Steady the free upper end of a lift's vertical ball screw.

- Datum: the shoulder where the 20 mm screw steps down to a 15 mm journal.
- A circlip groove begins 9.1 mm above the shoulder.
- Two smooth, painted aluminium walls face each other across the screw, 30 mm apart. They belong to the moving member and slide up and down past the journal by 450 mm.
- In the other direction the ball nut guides the screw well enough.
- The screw turns at up to 1,200 rpm. Side load is only the screw's own whip.
- No grease can be relied on here, and the walls must not be scored.
- Ten a year.

A fixed top bearing is impossible, because the moving member passes the screw's end. The steady therefore rides on the screw and touches the walls only when the screw whips.

It is a plain ring turned from acetal, which slides dry and is softer than the painted aluminium. At 29 mm across it leaves 0.5 mm to each wall. Its rim moves at π × 0.029 × 20 = 1.8 m/s at full speed.

The 15.1 mm bore slips over the journal. At 9 mm thick, the ring sits between shoulder and circlip with 0.1 to 0.2 mm of play. The outer edges have 1 mm chamfers, so they don't catch on a wall; 0.5 mm chamfers in the bore help it on.

CAD program (build123d, mm):

```python
"""Screw steady. Keeps the screw's free end off the two smooth walls, here called webs; across them, the ball nut guides it.

z counts up from the ground; the screw's shoulder lies at SCREW_TOP.
"""

from build123d import *

LEAD = 0.5  # lead-in chamfer
COLUMN_L = 128
COLUMN_T = 10
WELL_L = COLUMN_L - 2 * COLUMN_T
THRUST_BEARING = (15, 35, 11)
SCREW_TOP = 1030
RAIL_H = 30
RAIL_SEAT = 1
RAIL_X = WELL_L / 2 + RAIL_SEAT
WEB_X = RAIL_X - RAIL_H
WEB_FLOAT = 0.5  # the gap from the ring's rim to each web
STEADY_T = 9


def outline(points, plane=Plane.XY, radius=0):
    """A polygon on a plane; a third number rounds that corner, radius rounds all the others."""
    with BuildSketch(plane) as sketch:
        Polygon(*[p[:2] for p in points], align=None)
        for p in points:
            if r := p[2] if len(p) > 2 else radius:
                fillet(sketch.vertices().sort_by_distance((p[0], p[1], 0))[0], r)
    return sketch.sketch


def turn(*points, mode=Mode.ADD):
    """Revolves a half section of (diameter, z) about Z; a third number chamfers that corner."""
    corners = []
    for before, p, after in zip((points[-1], *points), points, (*points[1:], points[0])):
        here = Vector(p[0] / 2, p[1])
        ends = [here + (Vector(q[0] / 2, q[1]) - here).normalized() * p[2] for q in (before, after)] if len(p) > 2 else [here]
        corners += [(e.X, e.Y) for e in ends]
    revolve(outline(corners, Plane.XZ), Axis.Z, mode=mode)


d = 2 * (WEB_X - COLUMN_T - WEB_FLOAT)
with BuildPart() as steady:
    turn((THRUST_BEARING[0] + 0.1, SCREW_TOP, LEAD), (d, SCREW_TOP, 1), (d, SCREW_TOP + STEADY_T, 1), (THRUST_BEARING[0] + 0.1, SCREW_TOP + STEADY_T, LEAD))

result = steady.part
```
